In the wheel drive of a robot vacuum, this piece takes the motor's motion and passes it on, 2.6 times slower. Datum: its own axis, with z from its lower end; mm.

- It turns on a fixed steel pin, 2 across, between two bosses 10.4 apart.
- Driver: brass pinion, module 0.5, 20°, 10 teeth, profile shift +0.3, 9 from the axis, z −0.5 to 4.5, 7,500 rpm.
- Driven: nylon gear, module 0.5, 34 teeth, shift −0.3, 11.5 from the axis on the other side, z 6 to 10.
- Below that gear, from z 0 to 6, its own small end, 7.3 across, turns on the same axis.
- Peak torque on this piece is 5.4 mN m. It runs in grease and gets no service.
- Two per robot: 120,000 a year.

The centre distances fix the teeth: 9 mm with 10 teeth gives 26, and 11.5 mm with 34 gives 12. Both sets sit on one moulding, so no joint has to carry torque.

I choose acetal. It runs well on a steel pin, and its teeth meet brass and nylon, not their own kind. At the small end the tooth force is 5.4 mN m / 3 mm = 1.8 N over 4 mm of contact, which gives about 3 MPa at the tooth root.

The 26-tooth wheel is 4 mm wide and the 12-tooth end 6 mm, 10 mm in all, which leaves 0.4 mm of end play. The small end is shifted by +0.3 for a thicker root, and the wheel by −0.3 to suit the pinion. All teeth are 0.05 mm thin for backlash. The bore is 2.15 mm.

A ring 2 mm deep is cored out of the wheel's face, so that the web cools evenly and the teeth stay round.

The part in CadQuery (millimetres):

```python
"""First gear."""

from math import acos, cos, degrees, pi, radians, sin, tan
import cadquery as cq

MODULE = 0.5
SHIFT = 0.3
BACKLASH = 0.05
GEAR_PIN_D = 2
WHEEL_TEETH = (26, 34, 40)
STEP_TEETH = 12
GEAR_W = 4
GEAR_L = 10


def polar(r, angle):
    return r * cos(radians(angle)), r * sin(radians(angle))


def gear_outline(teeth, shift, z=0):
    """Involute spur teeth, 20 degrees, the first on +x."""
    alpha, pitch_r = radians(20), MODULE * teeth / 2
    base, root, tip = pitch_r * cos(alpha), pitch_r + MODULE * (shift - 1.25), pitch_r + MODULE * (shift + 1)

    def half(r):
        roll = acos(min(base / r, 1))
        return degrees((pi / 2 + 2 * shift * tan(alpha) - BACKLASH / MODULE) / teeth + tan(alpha) - alpha - tan(roll) + roll)

    step, flank = 360 / teeth, (base + tip) / 2
    outline = cq.Workplane("XY", origin=(0, 0, z)).moveTo(*polar(root, -half(root)))
    for k in range(teeth):
        middle = k * step
        if k:
            outline = outline.lineTo(*polar(root, middle - half(root)))
        outline = (
            outline.lineTo(*polar(base, middle - half(base)))
            .threePointArc(polar(flank, middle - half(flank)), polar(tip, middle - half(tip)))
            .lineTo(*polar(tip, middle + half(tip)))
            .threePointArc(polar(flank, middle + half(flank)), polar(base, middle + half(base)))
            .lineTo(*polar(root, middle + half(root)))
        )
    return outline.close()


def core_out(teeth, hub_r, z0, z1):
    """The ring that thins a gear's web from one face."""
    rim_r = MODULE * teeth / 2 - 2.3
    return (
        cq.Workplane("XZ")
        .polyline([(hub_r, z0), (rim_r, z0), (rim_r - 0.1, z1), (hub_r + 0.1, z1)])
        .close()
        .revolve(360, (0, 0), (0, 1))
    )


def make_step_gear(teeth):
    wheel = gear_outline(teeth, -SHIFT).extrude(GEAR_W)
    pinion = gear_outline(STEP_TEETH, SHIFT, GEAR_W).extrude(GEAR_L - GEAR_W)
    return (
        wheel.union(pinion)
        .cut(core_out(teeth, 2.6, 0, GEAR_W / 2))
        .faces(">Z")
        .workplane(origin=(0, 0, GEAR_L))
        .hole(GEAR_PIN_D + 0.15)
    )


result = make_step_gear(WHEEL_TEETH[0])
```
